- One of two clockwise rotors (seen from above) of a 35 g toy quadcopter. It must lift 14 g at 31,500 rpm from 0.6 mN m. When it is blocked, the motor gives up to 1.3 mN m.
- Datum: the motor's top face, on its axis; mm.
- Shaft: 0.8 diameter, smooth, tip at 4.5. The motor's nose is 2.2 across and 0.5 high.
- The motor's cap ends at 1.2 and has a 3.8 hole round the shaft.
- It turns in a foam opening 46.5 across.
- Pushed on by hand press, pulled off to replace; it meets walls and floors in crashes.
- 200,000 a year.

A 40 mm diameter uses the opening and leaves 3.25 mm at the tips. PA6 is tough enough to bend in a crash, and injection moulding gives the twisted blades directly.

The blocked motor's 1.3 mN m at a shaft radius of 0.4 mm is 3.3 N at the surface, carried by friction alone. The round bore is 0.75 ± 0.03 mm, so even the widest one is 0.02 mm under the shaft, over a little more than 3 mm of length. A 2.8 mm stem dips into the cap's hole, with its foot 0.9 mm above the motor face and 0.4 mm clear of the nose.

The blades are widest, 6.5 mm, at 12 mm radius. Their angle falls from 25° at 8 mm to 16° at 16 mm, because the outer parts move faster. They thin from 0.8 mm at 8 mm radius to 0.4 mm at the tip, with a 0.22 mm trailing edge, as thin as this mould fills.

The part in CadQuery (millimetres):

```python
"""Propeller CW.

The origin lies on the axis at the hub's foot, 0.9 above the motor's top face; Z points up.
POD_TOP, CAP_CEILING, MOTOR_FACE and PROP_FOOT are heights over the floor that the toy stands on.
"""

from math import copysign, cos, radians, sqrt, tan
import cadquery as cq

WALL = 1
PLAY = 0.15
LEAD_IN = 0.3
POD_TOP = 21
CAP_EDGE_R = 0.9
MOTOR_SHAFT_L = 4.5
CAP_CEILING = POD_TOP - WALL
MOTOR_FACE = CAP_CEILING - 0.2
PROP_D = 40
PROP_FOOT = 20.7
PROP_HUB_D = 3.9
PROP_HUB_H = 7.1
PROP_STEM_D = 2.8
PROP_STEM_H = 2.5
PROP_BORE_D = 0.75  # formed by a ground pin, 0.05 under the shaft
PROP_DIMPLE_D = 1.8
PROP_GATE_D = 1
BLADE_Z = 4.8  # over the hub's foot
BLADE_EDGE = 0.22  # the trailing edge's land
BLADE_FULLNESS = 6
BLADE_ROWS = [  # radius, chord in plan, pitch angle, camber, greatest thickness: the least that the mould fills
    (1, 2.6, 32, 0, 1.1), (4.5, 3.8, 30, 0.15, 0.9), (8, 5.5, 25, 0.35, 0.8), (12, 6.5, 20, 0.45, 0.7), (16, 5.9, 16, 0.4, 0.65),
    (18.3, 4.4, 14, 0.3, 0.6), (19.5, 2.6, 13, 0.25, 0.5), (PROP_D / 2, 1, 12.5, 0.2, 0.4),
]


def slope(degrees):
    return tan(radians(degrees))


def camber_line(y, angle, camber):
    """Height of a blade's middle at y toward its leading edge."""
    width = max(row[1] for row in BLADE_ROWS)
    return BLADE_Z + y * slope(angle) + camber * (0.5 - (2 * y / width) ** 2)


def half_thickness(s, greatest):
    """An aerofoil at the share s of its chord: round in front and run out behind to the trailing edge's land."""
    return sqrt(1 - (1 - s) ** BLADE_FULLNESS) * (greatest - (greatest - BLADE_EDGE) * s ** BLADE_FULLNESS) / 2


hand = -1

stations = [k / 7 for k in range(-7, 8)]  # from the trailing edge along the underside, round the nose and back over the top
sections = []
for r, chord, angle, camber, greatest in BLADE_ROWS:
    rim = [(chord * (0.5 - u * u), copysign(half_thickness(u * u, greatest), u) / cos(radians(angle))) for u in stations]
    points = [(hand * y, camber_line(y, angle, camber) + z) for y, z in rim]
    sections.append(cq.Workplane("YZ", origin=(r, 0, 0)).spline(points, parameters=stations).close().val())
blade = cq.Workplane(obj=cq.Solid.makeLoft(sections))

bore, depth = PROP_BORE_D / 2, MOTOR_FACE + MOTOR_SHAFT_L - PROP_FOOT + PLAY
section = (
    cq.Sketch()
    .polygon([
        (bore + PLAY, 0), (PROP_STEM_D / 2, 0), (PROP_STEM_D / 2, PROP_STEM_H), (PROP_HUB_D / 2, PROP_STEM_H + LEAD_IN), (PROP_HUB_D / 2 + 0.05, BLADE_Z),
        (PROP_HUB_D / 2, PROP_HUB_H), (PROP_DIMPLE_D / 2, PROP_HUB_H), ((PROP_DIMPLE_D + PROP_GATE_D) / 4, PROP_HUB_H - LEAD_IN), (PROP_GATE_D / 2, PROP_HUB_H),
        (0, PROP_HUB_H), (0, depth), (bore, depth), (bore, LEAD_IN), (bore + PLAY, 0),
    ])
    .vertices(cq.selectors.NearestToPointSelector((PROP_HUB_D / 2, PROP_HUB_H, 0)))
    .fillet(CAP_EDGE_R)
    .reset()
)
prop = (
    cq.Workplane("XZ")
    .placeSketch(section)
    .revolve(360, (0, 0, 0), (0, 1, 0))
    .union(blade)
    .union(blade.rotate((0, 0, 0), (0, 0, 1), 180))
)

result = prop
```
